Some pilots strap the battery, up to 0.85 kg and 45 mm wide, under their quadcopter. The underside is a flat plate full of screw heads, and we need 1,500 grip surfaces a year for it. With y from the midpoint between the motors, M3 button heads (5.7 mm across, 1.65 mm high) lie at x = ±14, y = -78.4; ±18, -13.2; ±14.6, 63.2; on a 30.5 mm square about y = -43.5; and at ±14, -99.5. Plate openings at x = ±3 to ±9, y = -54 to -33 must stay open. A cable tie 2.5 mm wide crosses at y = -12, 1 mm proud, from x = -6 to 6. Transmitter screws on squares of up to 30.5 mm about y = 22 must stay within reach. Bars hang down on both sides, 26.5 mm from the centre line at their closest.

The battery has to bear on rubber, not on ten screw heads. A 2 mm EPDM sheet does that: it is thicker than the heads are high, and it grips. Die cutting makes the outline and every opening in one stroke.

The pad runs from y = -96 to 70, which stops it just behind the foremost heads. At 51 mm across its widest part it stays between the side bars.

Ten 6 mm holes let the heads in and a hex key reach them without peeling the pad off.

Three windows do the rest. One of 18 by 22 mm leaves the plate's openings free, and one of 18 by 7 mm clears the cable tie. The third is 37 mm square: a screw head on the 30.5 square reaches 18.1 mm from the middle, and the window's edge is at 18.5 mm.

CAD program (build123d, mm):

```python
"""Belly pad. For a battery slung underneath; the screw heads lie in its holes."""

import math
from build123d import *

PAD_T = 2
FRONT_POST, MID_POST, REAR_POST = (14, -78.4), (18, -13.2), (14.6, 63.2)
PAD_HOLE = 6
BELLY_PAD_OUTLINE = [(18.5, -96), (25.5, -92), (25.5, -70), (22, -66), (22, -22), (24.5, -19), (24.5, -7), (22, -4), (22, 40), (24, 43), (24, 66), (18, 70)]
VIDEO_Y, VIDEO_BAY = 22, 37                               # the video transmitter's bay, free for 18 above the plate
STACK_Y = -43.5
STACK_PITCH = 30.5
TIE_Y = -12
BELLY_PAD_WINDOWS = [(STACK_Y, 18, 22), (TIE_Y, 18, 7), (VIDEO_Y, VIDEO_BAY, VIDEO_BAY)]        # y, width, length


def across(half):
    """A whole outline from its half at +x."""
    return [*half, *[(-x, y) for x, y in reversed(half)]]


def pair(*points):
    """Each point and its mirror image on the right side."""
    return [(side * x, *rest) for x, *rest in points for side in (1, -1)]


def square(pitch, y):
    return pair((pitch / 2, y - pitch / 2), (pitch / 2, y + pitch / 2))


def profile(points, outside=0.0, inside=0.0, plane=Plane.XY):
    """A polygon on a plane, its outside and inside corners rounded."""
    corners = [Vector(p) for p in points]
    if sum(a.cross(b).Z for a, b in zip(corners, corners[1:] + corners[:1])) < 0:
        corners.reverse()
    bends = []                                            # where each corner's arc starts and ends, and its radius
    for a, b, c in zip(corners[-1:] + corners, corners, corners[1:] + corners[:1]):
        into, out = (b - a).normalized(), (c - b).normalized()
        turn = math.atan2(into.cross(out).Z, into.dot(out))
        radius = (outside if turn > 0 else inside) if abs(turn) > 0.05 else 0
        reach = radius * math.tan(abs(turn) / 2)
        bends.append((b - into * reach, b + out * reach, math.copysign(radius, -turn)))
    with BuildSketch(plane) as sketch:
        with BuildLine():
            for (start, end, radius), following in zip(bends, bends[1:] + bends[:1]):
                if radius:
                    RadiusArc(start, end, radius)
                Line(end, following[0])
        make_face()
    return sketch.sketch


POSTS = pair(FRONT_POST, MID_POST, REAR_POST)
STACK = square(STACK_PITCH, STACK_Y)

with BuildPart() as pad:
    extrude(profile(across(BELLY_PAD_OUTLINE), 0.5, 0.5), PAD_T)
    with BuildSketch():
        for y, width, length in BELLY_PAD_WINDOWS:
            with Locations((0, y)):
                RectangleRounded(width, length, 2)
        with Locations(*POSTS, *STACK):
            Circle(PAD_HOLE / 2)
    extrude(amount=PAD_T, mode=Mode.SUBTRACT)

result = pad.part
```
